Four small supports hold a removable sheet guard round the gears of a rotating beam; 800 are needed a year. The guard is 2 mm steel with an inside radius of 166 mm, and stands on a 12 mm steel plate. One M5 x 10 button screw enters each support radially, 18 mm above the plate. Inside the guard a stop dog sweeps past at 153.3 mm radius, from 5 to 30 mm above the plate. Trolleys knock the guard, so allow 500 N at one screw. Technicians take the guard off for greasing.

Between the dog and the guard there are only 12.7 mm, and the support must hold a thread in that space. A 10 mm square bar of S235 fits: set against the guard, it leaves about 2.6 mm to the dog.

It is sawn 28 mm long and welded upright to the plate. The M5 thread crosses it at 18 mm height, with 10 mm of bar above. The screw passes 2 mm of sheet and has 8 mm left in the steel, more than its own diameter, so it stands repeated removal.

A 500 N knock at the screw bends the foot with 9 N m. On 10³/6 = 167 mm³ that is 54 N/mm², well inside what S235 bears. The thread is tapped through in a jig, so all four posts are alike.

The model, in FreeCAD:

```python
"""Guard post."""

import FreeCAD as App
import Part
from FreeCAD import Vector

GUARD_SCREW_Z = 18
GUARD_POST = 10
GUARD_POST_THREAD = 5
STOP_BLOCK_H = 28

post = Part.makeBox(GUARD_POST, GUARD_POST, STOP_BLOCK_H, Vector(-GUARD_POST / 2, -GUARD_POST / 2, 0))
thread = Part.makeCylinder(GUARD_POST_THREAD / 2, GUARD_POST + 2, Vector(-GUARD_POST / 2 - 1, 0, GUARD_SCREW_Z), Vector(1, 0, 0))

result = post.cut(thread)
Part.show(result)
```
